Six 1/16 in tubes meet at this fixed half of a rotary valve, which steers helium and traces of vapour at 150 to 300 °C and up to 3.5 bar; 500 are needed a year. It sits on a valve body with a 16.05 mm bore and three M3 threads at 15.5 mm radius, at 30°, 150° and 270°; the tubes arrive level, every 60° from 0°, 6 mm above the body's top, each with a 10-32 nut and a 40° ferrule. Inside the bore, 1.5 mm below the body's top, a flat polyimide rotor 15.7 mm across presses up with 110 N and turns 60°; its three grooves, 1 mm wide, join neighbouring holes on a 3 mm radius, and no gas may leak between them.

Leak-tightness depends on how hard and how evenly the rotor presses. I let it touch only a raised land, 8.4 mm across and 0.3 mm proud. Less the grooves, that is 55 − 11 = 44 mm², so 110 N gives 2.5 MPa against 0.35 MPa of gas. Across the rotor's whole face it would be about 0.6 MPa.

The stator is 316 stainless, turned and milled, and the land is then lapped flat. It has no rubber to hold vapour.

A hexagon 36 mm across flats gives each tube a square face, and the three screws fit in corners between the ports. Each port narrows through its cone to a 1.3 mm drilling that ends at 3 mm radius. There a 1 mm hole comes up from the land to meet it. Both drillings are straight and keep the volume small.

Neighbouring holes have 2 mm of land between them. A 16 mm spigot centres the stator in the body with 0.05 mm of play.

The model, in FreeCAD:

```python
"""Valve stator."""

from math import cos, radians, sin, tan

import FreeCAD as App
import Part
from FreeCAD import Vector

Y, Z = Vector(0, 1, 0), Vector(0, 0, 1)

M3_CLEAR = 3.4
PORT_D = 4.83
PORT_THREAD = 5
PORT_CORE = 4.05
PORT_CONE = 6.3
PILOT_D = 1.65
PORT_FLOOR = 11.5
TAPER = tan(radians(20))
PASSAGE_D = 1.3
PASSAGE = 15
BODY_BORE = 16
STATOR_AF = 36
STATOR_H = 12
REGISTER = 1.5
BOLT_R = 15.5
PORT_R = 3
GROOVE_W = 1
LAND_D = 8.4
LAND_H = 0.3


def rod(d, low, high):
    return Part.makeCylinder(d / 2, high - low, Vector(0, 0, low))


def polar(shape, count, start=0):
    """Copies of shape, evenly spaced around the z axis."""
    return [shape.rotated(Vector(), Z, start + 360 / count * k) for k in range(count)]


def hexagon(af, low, high):
    r = af / 2 / cos(radians(30))
    angles = [radians(30 + 60 * k) for k in range(6)]
    points = [Vector(r * cos(a), r * sin(a), low) for a in angles]
    face = Part.Face(Part.makePolygon(points + points[:1]))
    return face.extrude(Vector(0, 0, high - low))


def seat(mouth, bore, low, high):
    """The 40 degree cone in which a ferrule seals."""
    return Part.makeCone(bore / 2, mouth / 2, high - low, Vector(0, 0, low))


def port():
    """The space of one port, its mouth at the origin and its passage along -z."""
    deep = -PORT_CONE - (PORT_CORE - PILOT_D) / 2 / TAPER
    return rod(PORT_D, -PORT_THREAD, 0).multiFuse([
        rod(PORT_CORE, -PORT_CONE, -PORT_THREAD),
        seat(PORT_CORE, PILOT_D, deep, -PORT_CONE),
        rod(PILOT_D, -PORT_FLOOR, deep),
        rod(PASSAGE_D, -PASSAGE, -PORT_FLOOR),
    ])


stator = hexagon(STATOR_AF, 0, STATOR_H)
stator = stator.fuse(rod(BODY_BORE, LAND_H - REGISTER, 0))
stator = stator.fuse(rod(LAND_D, -REGISTER, 0)).removeSplitter()

side = App.Placement(Vector(STATOR_AF / 2, 0, STATOR_H / 2), App.Rotation(Y, 90))
stator_port = port().transformed(side.toMatrix())
groove_hole = rod(GROOVE_W, -REGISTER, STATOR_H / 2).translated(Vector(PORT_R, 0, 0))
bolt_hole = rod(M3_CLEAR, 0, STATOR_H).translated(Vector(BOLT_R, 0, 0))

for hole in polar(stator_port, 6) + polar(groove_hole, 6) + polar(bolt_hole, 3, 30):
    stator = stator.cut(hole)

result = stator.removeSplitter()
Part.show(result)
```
